The cheek carries one end of the robot's handle and shuts the pump's suction chamber at the side. Heights are from the floor, lengths from the middle, depths outward from the midplane.

- Tub wall: inner face at depth 177 at the rim, 162 high, leaning inward 0.6° downward; 4.6 mm holes at ±100, 152 high. A 29 mm slot, open at the top, ends round a 28.4 mm nose 112 high. Close it.
- Dome: inner face a cone about a line 55 high, at depth 177 on 190 mm radius, 0.036 mm further out per mm inward. A rib behind the cheek, at depth 173, starts at 183 mm radius. Its window, 231 high, spans ±138.
- Handle bush: 20 mm, tapering to 19.6 at its seat, 218 high, seated at depth 176.2, M5 screw, two 2.75 mm holes at ±6.5. The handle turns from depth 181.
- Grommet, 156.4 high: 16 mm hole, 1.5 mm panel.
- Trim floats, foam, 52 mm square, at ±90: top 143 high, out to depth 176. Each pushes up with 2 N at most. Keep them down.

Load 125 N. Sun, pool water. 40,000 a year.

One 3 mm plate does both jobs, moulded in ASA for the sun. Its outline is a 190 mm arc, so that it overlaps the dome's window and rests on the dome's rib against the suction. A 44 mm tongue reaches down over the tub's slot and straddles the nose. Beside it the plate ends 143 high, on the trim floats, and keeps them down.

The plate can't follow the leaning walls, so a lip 3 mm wide runs all round it and ends 0.05 mm short of the tub's and dome's inner faces. That shuts the chamber, but for this gap and some 0.3 mm round the nose, without a gasket.

An M5 screw in a heat-set insert clamps the handle's bush, and two 2.5 mm pegs stop the bush from turning it loose. Should the bush slip, the pegs take the 125 N at 125 / (2 x 4.9) = 13 MPa in shear. A ring 4.3 mm high stands 0.3 mm off the bush and backs them up. Ribs 6 mm deep run from the pivot to the two bosses that 4.2 mm screws enter through the tub wall.

The insert's hole is 6.4 mm wide, as common M5 heat-set inserts need. At 6 mm it would be 0.4 mm too narrow, and the insert would melt away too much plastic, which could well up under the bush. The 12 mm boss leaves at least 2.7 mm of wall round the hole.

Both sides have the grommet's hole, so one tool makes both; the side without a cable gets a blind grommet.

The model, in CadQuery:

```python
"""Cheek."""

import math
import cadquery as cq

WALL = 3  # this plate, and the walls of tub and dome
RIB = 1.6
DRAFT = 0.6
PILOT = {2.9: 2.3, 3.5: 2.8, 4.2: 3.3}  # cored holes for thread-forming screws
BOSS = {2.9: 6.2, 3.5: 7.4, 4.2: 8.6}
DRIVE_Z = 112
FLOOR_Z = 14
RIM_Z = 162
TUB_X = 180
SLOT_W = 29  # the tub's slot, and this plate's cut-out round the nose
CHEEK_SCREW_Y = 100
CHEEK_SCREW_Z = 152
BUMPER_Y = 185
BUMPER_Z = 165
DOME_AXIS_Z, DOME_R = 55, 212
DOME_ARCS = [(8000, 0.94), (90, 30), (8, 57)]  # crown, shoulder and edge: radius, angle
CHEEK_X, CHEEK_R, CHEEK_Y, CHEEK_Z, TONGUE_W = 173.2, 190, 142, 143, 44
CHEEK_LIP, CHEEK_LIP_GAP = 3, 0.05
PANEL_Y, PANEL_Z, PANEL_H = 46, 214, 16
CABLE_Z = 155.5
GROMMET_HOLE = 16
GROMMET_PANEL = 1.5
PIVOT_Z = 218
JOURNAL_D = 20
PIVOT_PEGS, PIVOT_PEG_D, PIVOT_PEG_H = [(-6.5, 0), (6.5, 0)], 2.5, 1.6  # keep the bush from turning its screw loose
HUB_X = 181
STEP_X = 90
GROMMET_Z = CABLE_Z + (CHEEK_X - STEP_X) * math.tan(math.radians(DRAFT))  # the cable is plugged in square to a drafted wall further in, and so climbs 0.6 degrees on its way out


def tan(degrees):
    return math.tan(math.radians(degrees))


def post(x, y, d, z0, z1, draft=DRAFT):
    """A round post or core pin, d across at z0 and narrowing toward z1."""
    height, base, direction = abs(z1 - z0), cq.Vector(x, y, z0), cq.Vector(0, 0, z1 - z0)
    if not draft:
        return cq.Solid.makeCylinder(d / 2, height, base, direction)
    return cq.Solid.makeCone(d / 2, d / 2 - height * tan(draft), height, base, direction)


def block(y, length, width, corner, z0, z1, draft=DRAFT):
    """A rounded block of that size at z0, narrowing toward z1."""
    return (
        cq.Workplane(cq.Plane((0, y, z0), (1, 0, 0), (0, 0, z1 - z0)))
        .placeSketch(cq.Sketch().rect(length, width).vertices().fillet(corner))
        .extrude(abs(z1 - z0), taper=draft)
    )


def rib(a, b, z0, z1, t=RIB):
    """A drafted rib from point a to point b, t thick at its root z0."""
    middle = ((a[0] + b[0]) / 2, (a[1] + b[1]) / 2, z0)
    return (
        cq.Workplane(cq.Plane(middle, (b[0] - a[0], b[1] - a[1], 0), (0, 0, z1 - z0)))
        .rect(math.dist(a, b), t)
        .extrude(abs(z1 - z0), taper=DRAFT)
    )


def tub_half_width(z):
    return TUB_X - (RIM_Z - z) * tan(DRAFT)


def dome_round(inset):
    """What lies inside the dome's surface shrunk by inset, on the outward side of the midplane."""
    r, z, heading = DOME_R - inset, 0, 0
    profile = cq.Workplane("XZ", origin=(0, DOME_AXIS_Z, 0)).lineTo(r, 0)
    for radius, angle in DOME_ARCS:
        middle, end = (
            (
                r - (radius - inset) * (math.cos(heading) - math.cos(h)),
                z + (radius - inset) * (math.sin(h) - math.sin(heading)),
            )
            for h in (heading + math.radians(angle) / 2, heading + math.radians(angle))
        )
        profile = profile.threePointArc(middle, end)
        (r, z), heading = end, heading + math.radians(angle)
    return profile.lineTo(0, z + r / math.tan(heading)).close().revolve(360, (0, 0), (0, 1))


def plate(z, inset=0):
    """The cheek's outline, drawn in by inset all round, WALL thick from z."""
    side, tongue = CHEEK_Y - inset, TONGUE_W / 2 - inset
    bottom, shelf = DRIVE_Z + inset, CHEEK_Z + inset
    radius, slot = CHEEK_R - inset, SLOT_W / 2 + inset
    top = DOME_AXIS_Z + math.sqrt(radius**2 - side**2)
    notch = math.sqrt(slot**2 - inset**2)
    return (
        cq.Workplane("XY", origin=(0, 0, z))
        .moveTo(notch, bottom)
        .lineTo(tongue, bottom)
        .lineTo(tongue, shelf)
        .lineTo(side, shelf)
        .lineTo(side, top)
        .threePointArc((0, DOME_AXIS_Z + radius), (-side, top))
        .lineTo(-side, shelf)
        .lineTo(-tongue, shelf)
        .lineTo(-tongue, bottom)
        .lineTo(-notch, bottom)
        .threePointArc((0, DRIVE_Z + slot), (notch, bottom))
        .close()
        .extrude(WALL)
        .edges("|Z")
        .filter(lambda e: abs(e.Center().x) < TONGUE_W and e.Center().y > shelf - 1)
        .fillet(8 + inset)
        .edges("|Z")
        .filter(lambda e: abs(e.Center().x) > side - 1 and e.Center().y < shelf + 1)
        .fillet(5 - inset)
    )


def make_cheek():
    """Carries the handle down into the tub, and shuts the pump's suction chamber: a lip all round lies on the tub and the dome.
    x runs along the robot from its middle, y up from the floor and z outward from the midplane."""
    outer = CHEEK_X + WALL
    gap = WALL + CHEEK_LIP_GAP

    # the room between the tub's side walls, and above them the dome's
    above_tub = (
        cq.Workplane("XY", origin=(0, BUMPER_Z - 1, 0))
        .box(2 * BUMPER_Y, 150, 200, centered=(True, False, False))
    )
    hull = (
        cq.Workplane("YZ")
        .polyline([(FLOOR_Z, 0), *((z, tub_half_width(z) - gap) for z in (FLOOR_Z, BUMPER_Z)), (BUMPER_Z, 0)])
        .close()
        .extrude(BUMPER_Y, both=True)
        .union(dome_round(gap).intersect(above_tub))
    )
    lip = plate(outer).cut(plate(outer, CHEEK_LIP)).intersect(hull)
    cheek = plate(CHEEK_X).union(lip)

    # the raised panel round the pivot, with a tick beyond each end
    cheek = cheek.union(block(PANEL_Z, 2 * PANEL_Y, PANEL_H, 4, outer, outer + 2.5))
    cheek = cheek.cut(block(PANEL_Z, 2 * PANEL_Y - 4, PANEL_H - 4, 2, outer + 2.5, outer))
    for s in (-1, 1):
        x = s * (PANEL_Y + 7)
        cheek = cheek.union(rib((x, PANEL_Z - 6), (x, PANEL_Z + 2), outer, outer + 2))
        x = s * PANEL_Y * 0.6
        cheek = cheek.union(rib((x, PANEL_Z - PANEL_H / 2 + 1), (x, PANEL_Z + PANEL_H / 2 - 1), outer, outer + 2))

    for s in (-1, 1):
        cheek = cheek.union(rib((0, PIVOT_Z), (s * CHEEK_SCREW_Y, CHEEK_SCREW_Z), CHEEK_X, CHEEK_X - 6, 1.8))

    cheek = (
        cheek.union(post(0, PIVOT_Z, JOURNAL_D + 4.6, outer, HUB_X - 0.5))
        .cut(post(0, PIVOT_Z, JOURNAL_D + 0.3, HUB_X - 0.5, outer, 1))
        .union(post(0, PIVOT_Z, 12, CHEEK_X, CHEEK_X - 7))
        .cut(post(0, PIVOT_Z, 6.4, outer, CHEEK_X - 7, 0))  # for an M5 heat-set insert
    )
    for x, y in PIVOT_PEGS:
        cheek = cheek.union(post(x, PIVOT_Z + y, PIVOT_PEG_D, outer, outer + PIVOT_PEG_H, 2))

    for x in (-CHEEK_SCREW_Y, CHEEK_SCREW_Y):
        cheek = (
            cheek.union(post(x, CHEEK_SCREW_Z, BOSS[4.2], CHEEK_X, CHEEK_X - 11))
            .union(post(x, CHEEK_SCREW_Z, BOSS[4.2], outer, tub_half_width(CHEEK_SCREW_Z) - WALL - 0.03, 0))
            .cut(post(x, CHEEK_SCREW_Z, PILOT[4.2], TUB_X, CHEEK_X - 11))
        )

    return (
        cheek.cut(post(0, GROMMET_Z, GROMMET_HOLE, CHEEK_X, outer, 0))
        .cut(post(0, GROMMET_Z, GROMMET_HOLE + 6, outer, CHEEK_X + GROMMET_PANEL, 0))
    )


result = make_cheek()
```
